Each corner of the robot's base has a grey disc on a dark, flat face, and styling wants a white line round it. Please design the long upper piece of that line; a short separate piece completes it below.

From the disc's centre:
- The disc is Ø179.6 and 2 mm thick, stuck onto the face.
- A strip of the face 41 mm wide, level with the centre, stays bare out to one side. Your piece starts at the strip's upper edge and runs over the top and down the far side.
- It ends at the face's lower edge, 76 mm below the centre.
- The face is flat out to a radius of 110 mm.

Two corners have the bare strip on the left and two on the right. There is no load beyond wiping and the odd brush with a shoe. 240 a year.

This is trim, so it should be flat and cheap to cut. I use 2 mm white acrylic, cut by laser and bonded to the face. At that thickness it lies level with the disc.

The inner radius is 90 mm, which leaves 0.2 mm round the disc. The outer radius is 98 mm, well inside the flat face. Nothing structural sets the 8 mm width; it gives a clear line and enough area for glue.

One end stops 0.2 mm short of the bare strip. The other is cut level, 76 mm below the centre, so it finishes flush with the face's lower edge and does not hang into the ground clearance. In between, the piece covers about 220° of the circle.

Both sides are plain, with no bevel or step. The same piece turned over therefore fits the two corners with the strip on the other side, and one cutting file serves all four.

The part in FreeCAD (millimetres):

```python
"""Wheel ring: the long upper piece of the white line round the disc. The bare strip (TONGUE) and the face's lower edge (SKIRT_Z) part that line in two.
Seen from outside, with y up and the strip towards +x. The origin is on the floor, 105 mm below the disc's centre, and halfway through the thickness."""

import math
import FreeCAD as App
import Part
from FreeCAD import Vector

DISC_Z = 105
DISC_R = 98
RING_W = 8
TONGUE_W = 41
SKIRT_Z = 29

gap = 0.2
strip_top = DISC_Z + TONGUE_W / 2 + gap


def ring_arc(r):
    """The arc of radius r from the top of the bare strip, over the disc's top, to the face's lower edge."""
    start = Vector(math.sqrt(r**2 - (strip_top - DISC_Z)**2), strip_top, -1)
    end = Vector(-math.sqrt(r**2 - (SKIRT_Z - DISC_Z)**2), SKIRT_Z, -1)
    return start, end, Part.Arc(start, Vector(0, DISC_Z + r, -1), end).toShape()


outer_start, outer_end, outer = ring_arc(DISC_R)
inner_start, inner_end, inner = ring_arc(DISC_R - RING_W)

outline = Part.Wire([
    outer,
    Part.LineSegment(outer_end, inner_end).toShape(),
    inner,
    Part.LineSegment(inner_start, outer_start).toShape(),
])
ring = Part.Face(outline).extrude(Vector(0, 0, 2))

result = ring
Part.show(result)
```
